A drone's camera head is an open-topped plastic box, and its cover is also what the whole head hangs from. With the box's centre as datum, x across and y aft, the box is 220 × 155 mm with 10 mm rear corners. M4 screws come up through it at (±101, ±55). Rubber dampers above take M4 screws at (±80, −57) and (±80, 47). A snap-in connector with a 16 mm shank needs a place between them. Head and camera weigh 5 kg, which makes 196 N in a 4 g landing. The joint must keep out rain. Forty are made a year.

The dampers sit about 22 mm inboard of the box screws, so each corner of the cover bends under 49 N if they share the load equally. Counting a strip 30 mm wide less its 4.5 mm hole, 2 mm sheet sees 49 × 22.5 / (25.5 × 2² / 6) = 65 MPa. That suits 6061-T6; a plastic cover would creep under the standing load.

It stays a flat laser-cut blank, 218 × 153 mm with 9 mm corners. That is 1 mm inside the box all round, so no metal edge stands out and the sealant has a ledge. Eight 4.5 mm holes serve box and dampers.

The 16.2 mm connector hole lies at (−30, −15), well away from the loaded corners. Tumbling breaks the cut edges before coating.

The model, in FreeCAD:

```python
"""Head lid."""

import FreeCAD as App
import Part
from FreeCAD import Vector

SIDES = (1, -1)
CLEAR = {3: 3.4, 4: 4.5, 5: 5.5, 6: 6.6}  # clearance holes
HEAD_SPACERS = [(k * 80, y) for y in (-462, -358) for k in SIDES]
HEAD_W = 220
HEAD_L = 155
HEAD_Y = -405
HEAD_LID_T = 2
HEAD_SCREWS = [(i * 101, j * 55) for i in SIDES for j in SIDES]
HEAD_PLUG = (-30, -15)

width = HEAD_W - 2
length = HEAD_L - 2
plate = Part.makeBox(width, length, HEAD_LID_T, Vector(-width / 2, -length / 2, 0))
corners = [e for e in plate.Edges if e.BoundBox.ZLength > HEAD_LID_T / 2]
plate = plate.makeFillet(9, corners)

holes = [
    Part.makeCylinder(CLEAR[4] / 2, HEAD_LID_T + 2, Vector(x, y, -1))
    for x, y in HEAD_SCREWS + [(x, y - HEAD_Y) for x, y in HEAD_SPACERS]
]
holes.append(Part.makeCylinder(8.1, HEAD_LID_T + 2, Vector(*HEAD_PLUG, -1)))

result = plate.cut(holes)
Part.show(result)
```
